A walking robot's shin needs a skin over its front and sides that keeps servos and cables from knocks and takes the floor when the robot kneels, with up to 300 N on one knee. With the knee axis as datum, M2.5 standoffs end 39 mm either side of the shin's middle, at 9 and 29 mm behind by 67 mm below, and 11 and 31 mm behind by 97 mm below; two frame plates, 23 to 25 mm from the middle, have noses that reach 58.9 mm forward at 6 mm above the axis and 56.6 mm at 18 mm above. The thigh, 75 mm wide over its screw heads, folds back 130° into the shin from 37 mm above the axis, a fan sits behind the shin's front about 55 mm below the axis, and another must stay open to the front from 85 mm down; 40 are needed a year.

One U-shaped skin covers three sides: 1.2 mm aluminium 5052-H32, laser-cut and folded at a 6 mm inside radius. It is 78 mm wide inside, so it lies on the standoffs and the thigh folds between its sides.

The front leans back 10.8°, the slope of the two noses, and rests on them. The kneeling load goes straight into the frame: 300 N on two noses is 150 N each. The side holes are 3.2 mm for M2.5 screws, so the cover can be pushed against the noses before it is tightened.

The front stops about 82 mm below the axis and leaves the lower fan open. The sides run on to 174 mm. A 59 x 20.5 mm window gives the upper fan air.

The sheet is too large for the tumbler, so its cut edges are brushed to a 0.3 mm break.

The part in CadQuery (millimetres):

```python
"""Shin cover."""

import math
import cadquery as cq

THIN = 1.2
M3_CLEAR = 3.2
EDGE_BREAK = 0.3  # brushed on the sheet pieces that are too large for the tumbler
LEG_FLANGE_Z = 23
SHIN_STANDOFF = 16
SHIN_SCREWS = ((9, -67), (29, -67), (11, -97), (31, -97))
SHIN_SPARE = (-23, -82)
LEG_COVER_R, PORT_D = 6, 8
SHIN_FRONT, SHIN_RAKE = (-62, -4), 10.8
SHIN_SIDE = ((-70, 26.5), (35, 26.5, 33), (45, -160, 6), (8, -180, 55), (-46, -157, 42), (-48, -84, 18), (-90, -81))
SHIN_PORTS, SHIN_VENT = (25, (0.5, -60)), (59, 20.5, -40.5)


def pairs(x, ys):
    return [(s * x, y) for y in ys for s in (1, -1)]


def raked(y, z, rake):
    """The plane of a cover's front through (y, z), leaning back by rake."""
    return cq.Plane((0, y, z), (1, 0, 0), (0, -math.cos(math.radians(rake)), math.sin(math.radians(rake))))


def folded_sheet(front, out):
    """A U-shaped channel, open to the back, whose outside lies on the front plane and at x = -out and out."""
    inner, bend = out - THIN, LEG_COVER_R + THIN
    return (
        cq.Workplane(cq.Plane(front.origin, (1, 0, 0), front.yDir))
        .workplane(offset=-220)
        .moveTo(-out, 140)
        .lineTo(-out, bend)
        .tangentArcPoint((bend - out, 0), relative=False)
        .lineTo(out - bend, 0)
        .tangentArcPoint((out, bend), relative=False)
        .lineTo(out, 140)
        .lineTo(inner, 140)
        .lineTo(inner, bend)
        .tangentArcPoint((out - bend, THIN), relative=False)
        .lineTo(bend - out, THIN)
        .tangentArcPoint((-inner, bend), relative=False)
        .lineTo(-inner, 140)
        .close()
        .extrude(440)
    )


def side_outline(side, out):
    """The side view, a polygon of corners (y, z) or (y, z, radius), as a block across the cover."""
    block = (
        cq.Workplane("YZ", origin=(-2 * out, 0, 0))
        .polyline([corner[:2] for corner in side])
        .close()
        .extrude(4 * out)
    )
    for corner in side:
        if len(corner) > 2:
            y, z, radius = corner
            block = block.edges(cq.selectors.NearestToPointSelector((0, y, z))).fillet(radius)
    return block


def make_shin_cover(edge_break=EDGE_BREAK):
    out = LEG_FLANGE_Z + SHIN_STANDOFF + THIN
    front = raked(*SHIN_FRONT, SHIN_RAKE)

    ports = cq.Workplane(front).pushPoints(pairs(*SHIN_PORTS)).circle(PORT_D / 2).extrude(-THIN)
    vent = (
        cq.Workplane(front)
        .center(0, SHIN_VENT[2])
        .placeSketch(cq.Sketch().rect(*SHIN_VENT[:2]).vertices().fillet(1))
        .extrude(-THIN)
    )
    cover = folded_sheet(front, out).intersect(side_outline(SHIN_SIDE, out)).cut(ports).cut(vent)

    def on_rim(edge):
        """True for the outline and windows, not for edges across the sheet or along its bends."""
        if edge.Length() < 1.1 * THIN:
            return False
        along_bend = edge.geomType() == "LINE" and abs(edge.tangentAt(0.5).dot(front.yDir)) > 0.9999
        return not (along_bend and abs(edge.Center().x) > SHIN_VENT[0] / 2 + 1)

    cover = cover.edges().filter(on_rim).chamfer(edge_break)

    # the screw holes keep their sharp edges
    screws = (
        cq.Workplane("YZ", origin=(-2 * out, 0, 0))
        .pushPoints([*SHIN_SCREWS, SHIN_SPARE])
        .circle(M3_CLEAR / 2)
        .extrude(4 * out)
    )
    return cover.cut(screws)


result = make_shin_cover()
```
